In a belt oil skimmer, two wipers strip oil from the faces of a descending steel belt. Under each wiper a pocket catches the oil and passes it sideways into a chute.

Datum for one pocket: belt plane Y=0, chute joint X=0, underside Z=0.

- The belt, 25.4 mm wide, is centred 19.5 mm from the chute joint. This part stays at least 2 mm from its faces.
- Wiper holder: 38 mm wide, 30 mm tall, 5 mm thick, leaning 25 degrees towards the belt. Its back edge stands on the pocket's floor 17.3 mm from the belt plane, and its top bears on the pocket 4.6 mm from that plane, 27.2 mm above the floor.
- Chute: 1.2 mm sheet, 64 mm wide outside, centred on the belt plane, with walls 30 mm high at the joint.
- End plate: 1.2 mm sheet, a separate part, TIG welded across the pocket's other end at X=-45 to keep the oil in.
- The belt's rising run passes 37 mm from the belt plane.
- Oil: 1.5 L/h for each pocket, at up to 70 °C. Belt drag on the wipers stays under 2 N.
- 3,000 pockets a year, with no dies.

Each pocket is a short channel with one upright and one leaning wall, laser cut from 1.2 mm 304 and folded twice. The thickness matches the chute, to which it is TIG welded, and loads under 2 N ask for no more.

The outer wall stands 32 mm from the belt plane, in line with the chute's wall and 5 mm short of the rising run. It is 30 mm high, again to meet the chute.

The inner wall leans 18 degrees towards the belt. Its top edge comes within 3 mm of the belt, close under the wiper, and carries the holder's top. The holder leans further, at 25 degrees, so it touches only there and at its foot, which gives two plain weld lines. In front of the holder about 9 mm of floor stays free for the oil.

The channel is 45 mm long, enough for the 38 mm holder. Its section is the same throughout and both ends are open, so one part, turned half round, serves either side of the belt. The end plate then shuts whichever end lies away from the chute.

CAD program (build123d, mm):

```python
"""Pocket, drawn as the front one, on the belt's -Y side. X=0 is the middle of its length; the brief's chute joint lies at X=22.5."""

from math import cos, radians, sin, tan
from build123d import *

THIN = 1.2
TROUGH_W = 64
TROUGH_H = 30
POCKET_L = 45
APEX, LEAN = 42.5, 18  # the pockets' inner walls point at the belt at this height and angle


def bent(t, *corners):
    """Section of a folded sheet, from the corners of its middle line."""
    with BuildSketch() as section:
        with BuildLine():
            FilletPolyline(*corners, radius=1.5 * t)
        trace(line_width=t)
    return section.sketch


def slope(z, under=0):
    """The point (y, z) on the plane that lies so far under the face of the front pocket's inner wall."""
    return -(APEX - z) * tan(radians(LEAN)) + under / cos(radians(LEAN)), z


def pocket_section():
    mid, side = THIN / 2, (THIN - TROUGH_W) / 2
    return bent(THIN, (side, TROUGH_H), (side, mid), slope(mid, mid), slope(TROUGH_H - mid * sin(radians(LEAN)), mid))


with BuildPart() as pocket:
    with BuildSketch(Plane.YZ):
        add(pocket_section())
    extrude(amount=POCKET_L / 2, both=True)

result = pocket.part
```
